Gas-carrying base of a panel-mounted diaphragm valve. Heights from the panel, in mm.
- Panel: two M5 screws from below, on a 25.4 circle about the vertical axis.
- End fittings: butt-welded tubes, 7.9 outside, 4.6 bore, on an axis 11.2 up, meeting the body 20 out on each side. A loose nut, bore 9.1, passes each weld and slides back to 13.5 from the centre.
- Seat ring on the vertical axis: underside 26.8 up, diameter 7.88, bore 4; from 2.1 above its foot it tapers to 7.0 at 3.0. It must be held down.
- Diaphragm rims, 20 across: pinched at diameter 18 to 18.8 with 17 kN, 29.5 up. A 20.2 plug above needs centring; its flange starts at 32.5.
- Clamp nut: 15/16-20 UNEF, threaded from 23.6 to 31.5 up.
- Gas enters through the seat and leaves from around it: dry chlorine, vacuum to 17 bar, no dead ends.
- 8,000 a year.

Pores in a casting would trap gas, so the body is milled from vacuum-melted, cold-drawn 316L bar, then honed and electropolished. The bar needs a yield of 450 MPa: the pinch puts 17 kN on 23 mm² of ledge, about 735 MPa. So narrow a ring dents the ledge only at about twice the bar's yield: 900 MPa here, but 400 in annealed bar, which yields at about 200. The block is 26.9 square, which lets the nuts slide back to 13.5. The M5 holes lie on its diagonal, clear of the side bores.

Each 4.6 side bore meets a 4.0 riser in a ball-shaped elbow, so no pocket is left. The inlet rises on the axis. The outlet falls 6.5 off it, from a ring channel 1.5 deep between diameters 8.8 and 17.2.

A lip 0.5 thick leans over the seat's taper and holds it without a loose piece. Ledge, seat pocket and neck thread are turned in one chucking, so that seat, rims and clamp share an axis. The 8.9 stubs are thinned to 7.9 over their last 2 mm: the weld goes right through, and its bead passes under the nut.

CAD program (FreeCAD, mm):

```python
"""Body. The inlet rises through the seat; the outlet falls from the ring channel round it."""

from math import cos, radians, sin, tan
import FreeCAD as App
import Part
from FreeCAD import Vector

EDGE = 0.3  # broken edge
DRILL_POINT = 140
PORT_Z = 11.2
PORT_BORE = 4.6
TUBE_D = 8.9
BLOCK, BLOCK_H = 26.9, 21.2
PLINTH_D, PLINTH_H = 28, 0.7
NECK_THREAD = 23.81
NECK_TOP = 32
NECK_RELIEF_D, NECK_RELIEF = 22, 2.5
WELD_X, WELD_D, WELD_L = 20, 7.9, 2  # seam; both ends are thinned to weld through and let the nut pass the bead
LEDGE_Z, LEDGE_D, CHAMBER_D, CHAMBER_DEPTH, CHAMBER_ROUND = 29.5, 20.3, 17.2, 1.5, 0.5
ORIFICE, OUTLET_X = 4, 6.5  # risers
MOUNT_THREAD, MOUNT_CORE, MOUNT_CIRCLE, MOUNT_ANGLE, MOUNT_L, MOUNT_DEPTH = 5, 4.2, 25.4, 45, 6.5, 9
SEAT_D = 7.8
SEAT_H = 3
SEAT_SHOULDER = 2.1
LAND_OD = 7
LIP_T, LIP_H = 0.5, 0.45  # staked over the seat's shoulder
DOME_H = 0.75
STROKE = 0.6  # travel of the diaphragms' middle, from open to shut
CROWN_R = 45  # domed end of the pusher over the diaphragms; they roll onto it, and stay under 900 MPa at 17 bar
WELD_RAMP = (TUBE_D - WELD_D) / 2
WELD_END = [(WELD_D / 2, 0), (WELD_D / 2, WELD_L), (TUBE_D / 2, WELD_L + WELD_RAMP)]  # radius, way from the seam
SHUT_Z = LEDGE_Z + DOME_H - STROKE  # middle of the diaphragm's underside when shut
SEAT_TOP = SHUT_Z + LAND_OD**2 / (8 * CROWN_R)
SEAT_Z = SEAT_TOP - SEAT_H
ORIGIN, UP = Vector(0, 0, 0), Vector(0, 0, 1)


def section(corners):
    """Half the section of a round piece, from corners (r, z)."""
    points = [Vector(r, 0, z) for r, z in corners]
    return Part.Face(Part.makePolygon(points + points[:1]))


def band(inner_d, outer_d, z0, z1):
    """Half the section of a plain ring."""
    return section([(inner_d / 2, z0), (outer_d / 2, z0), (outer_d / 2, z1), (inner_d / 2, z1)])


def drilled(d, depth):
    """A blind hole down from z = 0, with the drill's point."""
    point = d / 2 / tan(radians(DRILL_POINT / 2))
    return section([(0, 0), (d / 2, 0), (d / 2, -depth), (0, -depth - point)]).revolve(ORIGIN, UP, 360)


PLINTH_TOP = BLOCK_H + PLINTH_H
NECK_FLANK = (NECK_THREAD - NECK_RELIEF_D) / 2
LIP_ROOT = SEAT_Z + SEAT_SHOULDER
LIP_TOP = LIP_ROOT + LIP_H
NECK_OUTSIDE = [(PLINTH_D / 2, BLOCK_H), (PLINTH_D / 2 - PLINTH_H, PLINTH_TOP), (NECK_THREAD / 2, PLINTH_TOP),
                (NECK_THREAD / 2, NECK_TOP - NECK_FLANK), (NECK_RELIEF_D / 2, NECK_TOP)]
NECK_INSIDE = [(0, SEAT_Z), (SEAT_D / 2, SEAT_Z), (SEAT_D / 2, LIP_TOP), (SEAT_D / 2 + LIP_T, LIP_TOP),
               (CHAMBER_D / 2, LEDGE_Z), (LEDGE_D / 2, LEDGE_Z), (LEDGE_D / 2, NECK_TOP)]
staked = True

root = BLOCK / 2 - WELD_X
stub = section([(0, 0), *[(r, -way) for r, way in WELD_END], (TUBE_D / 2, root), (0, root)]).revolve(ORIGIN, UP, 360)

corner = Vector(-BLOCK / 2, -BLOCK / 2, 0)
body = Part.makeBox(BLOCK, BLOCK, BLOCK_H, corner)
body = body.makeChamfer(EDGE, [e for e in body.Edges if e.CenterOfMass.z < PORT_Z])
neck = section(NECK_OUTSIDE + NECK_INSIDE[::-1] + [(0, BLOCK_H)]).revolve(ORIGIN, UP, 360)
neck = neck.common(Part.makeBox(BLOCK, BLOCK, NECK_TOP, corner))  # the flats cut the plinth
body = body.fuse(neck).removeSplitter()
body = body.cut(band(NECK_RELIEF_D, PLINTH_D, PLINTH_TOP, PLINTH_TOP + NECK_RELIEF).revolve(ORIGIN, UP, 360))

# Ring channel from the seat to the outlet
floor = LEDGE_Z - CHAMBER_DEPTH
channel = band(SEAT_D + 2 * LIP_T, CHAMBER_D, floor, LEDGE_Z).revolve(ORIGIN, UP, 360)
channel = channel.makeFillet(CHAMBER_ROUND, [e for e in channel.Edges if abs(e.CenterOfMass.z - floor) < 0.01])
body = body.cut(channel).removeSplitter()

for side, elbow in ((-1, 0), (1, OUTLET_X)):  # inlet, outlet
    turn = App.Rotation(Vector(0, 0, 1), Vector(0, -side, 0), Vector(side, 0, 0), "ZXY")
    port = App.Placement(Vector(side * WELD_X, 0, PORT_Z), turn).toMatrix()
    body = body.fuse(stub.transformed(port)).removeSplitter()
    body = body.cut(drilled(PORT_BORE, WELD_X - elbow).transformed(port))
    bend = Vector(elbow, 0, PORT_Z)
    body = body.cut(Part.makeCylinder(ORIFICE / 2, NECK_TOP, bend))
    body = body.cut(Part.makeSphere(ORIFICE / 2, bend)).removeSplitter()  # a round elbow leaves no dead end

for angle in (MOUNT_ANGLE, MOUNT_ANGLE + 180):
    mount = Vector(cos(radians(angle)), sin(radians(angle)), 0) * (MOUNT_CIRCLE / 2)
    body = body.cut(Part.makeCylinder(MOUNT_THREAD / 2, MOUNT_L, mount))
    body = body.cut(Part.makeCylinder(MOUNT_CORE / 2, MOUNT_DEPTH, mount))

if staked:  # the lip leans in onto the seat's shoulder
    r, lean = SEAT_D / 2, LIP_H * (SEAT_D - LAND_OD) / 2 / (SEAT_H - SEAT_SHOULDER)
    body = body.cut(band(SEAT_D, SEAT_D + 2 * LIP_T, LIP_ROOT, LIP_TOP).revolve(ORIGIN, UP, 360))
    lip = section([(r, LIP_ROOT), (r + LIP_T, LIP_ROOT), (r + LIP_T - lean, LIP_TOP), (r - lean, LIP_TOP)])
    body = body.fuse(lip.revolve(ORIGIN, UP, 360))

result = body.removeSplitter()
Part.show(result)
```
